- The left upright of a moving stage in a forklift mast. The same piece serves two stages.
- Datum: its foot, 170 mm above the floor when lowered.
- It rises 2,850 mm in a like upright outside it, guided by two rollers of its own, and guides the rollers of the next stage inside it.
- Rollers: diameter 133.4, width 30, rated 90 kN static, on stubs with 24.8 mm spigots.
- Stages stand 65 mm apart sideways.
- Lowered, the mast must pass a doorway of 4,200 mm.
- The load bends each upright forward with 7.3 kN·m.
- A screwed cap 20 mm thick closes the top and stops the rollers.
- Cross ties are welded to its rear.
- 400 a year.

Rolled S355 channel is track and beam in one: rollers run between its flanges, and its back carries the stubs of its own. The section is 170 x 60 x 18, which leaves 5 between stages and 134 between the flanges, 0.6 more than a roller.

The length is 3,590, the travel plus 740 of overlap. With the foot at 170 the top stands at 3,760, under the door. The stub holes are 75 and 665 above the foot. At full travel the upper roller stops 8 below the top, and 590 between the two turns 7.3 kN·m into 12 kN on each.

Bending is 7.3 kN·m over 190,000 mm³, or 38 N/mm². The 25 mm holes lie at mid-depth, where they cost almost nothing. Each is set 0.3 off the middle, to the side that the load presses its roller against. Sawing, drilling, and three M8 threads in the top end are all the work.

The model, in build123d:

```python
"""Left stage channel."""

import math
from build123d import *

PITCH = {3: 0.5, 4: 0.7, 5: 0.8, 6: 1, 8: 1.25, 10: 1.5, 12: 1.75, 16: 2}
CHANNEL_H, CHANNEL_W, CHANNEL_T = 170, 60, 18
ROLLER_D = 133.4
STUB_SPIGOT = 25
ROLLER_OFFSET = (CHANNEL_H - 2 * CHANNEL_T - ROLLER_D) / 2  # each roller lies against the flange that the load presses it on
CAP_HOLES = [(-76, 38), (0, 9), (76, 38)]
MAST_X, MAST_FOOT, MAST_TOP = -CHANNEL_H / 2, 170, 3760
MAST_L = MAST_TOP - MAST_FOOT
STAGE_ROLLERS = [(MAST_X - ROLLER_OFFSET, 245), (MAST_X + ROLLER_OFFSET, 835)]
HANGING = (Align.CENTER, Align.CENTER, Align.MAX)


def facing(point, way, x_dir=None):
    """A place at the point whose z axis points that way."""
    return Plane(origin=point, z_dir=way, x_dir=x_dir).location


def outboard(x, y, z, side):
    """A place on a side face: z points outward, y up."""
    return facing((x, side * y, z), (0, side, 0), (-side, 0, 0))


def rounded_run(corners, closed):
    """Lines through corners (u, v), with a tangent arc at each corner (u, v, radius)."""
    spots, stops = [Vector(*c[:2]) for c in corners], []
    for k, corner in enumerate(corners):
        here = spots[k]
        if len(corner) == 2:
            stops.append([here])
            continue
        back, on = (spots[k - 1] - here).normalized(), (spots[(k + 1) % len(spots)] - here).normalized()
        half, radius = math.radians(back.get_angle(on)) / 2, corner[2]
        leg = radius / math.tan(half)
        stops.append([here + back * leg, here + (back + on).normalized() * (radius / math.sin(half) - radius), here + on * leg])
    edges = []
    for stop, after in zip(stops, stops[1:] + ([stops[0]] if closed else [None])):
        if len(stop) == 3:
            edges.append(Edge.make_three_point_arc(*stop))
        if after and (after[0] - stop[-1]).length > 1e-6:
            edges.append(Edge.make_line(stop[-1], after[0]))
    return Wire(edges)


def outline(*corners):
    """The face inside corners (u, v) or (u, v, radius)."""
    area = sum(a[0] * b[1] - b[0] * a[1] for a, b in zip(corners, corners[1:] + corners[:1]))
    return Face(rounded_run(corners if area > 0 else corners[::-1], True))


def drilled(d, depth, places):
    with Locations(*places):
        Cylinder(d / 2, depth, align=HANGING, mode=Mode.SUBTRACT)


def tapped(size, depth, places, pitch=None):
    """Blind threads, with the core drilled three pitches deeper."""
    pitch = pitch or PITCH[size]
    drilled(size, depth, places)
    drilled(size - pitch, depth + 3 * pitch, places)


def channel_section():
    """Its back lies on v = 0, its flanges point to +v."""
    edge, track = CHANNEL_H / 2, CHANNEL_H / 2 - CHANNEL_T
    return outline((-edge, 0), (edge, 0), (edge, CHANNEL_W), (track, CHANNEL_W), (track, CHANNEL_T), (-track, CHANNEL_T), (-track, CHANNEL_W), (-edge, CHANNEL_W))


def on_web(points):
    """Places on a channel's back, from points (x, z) of the truck."""
    return [outboard(x - MAST_X, 0, z - MAST_FOOT, -1) for x, z in points]


def make_right_stage_channel():
    with BuildPart() as channel:
        extrude(channel_section(), MAST_L)
        drilled(STUB_SPIGOT, CHANNEL_T, on_web(STAGE_ROLLERS))
        tapped(8, 18, [Pos(*p, MAST_L) for p in CAP_HOLES])
    return channel.part


with BuildPart() as channel:
    add(make_right_stage_channel())
    mirror(about=Plane.YZ, mode=Mode.REPLACE)

result = channel.part
```
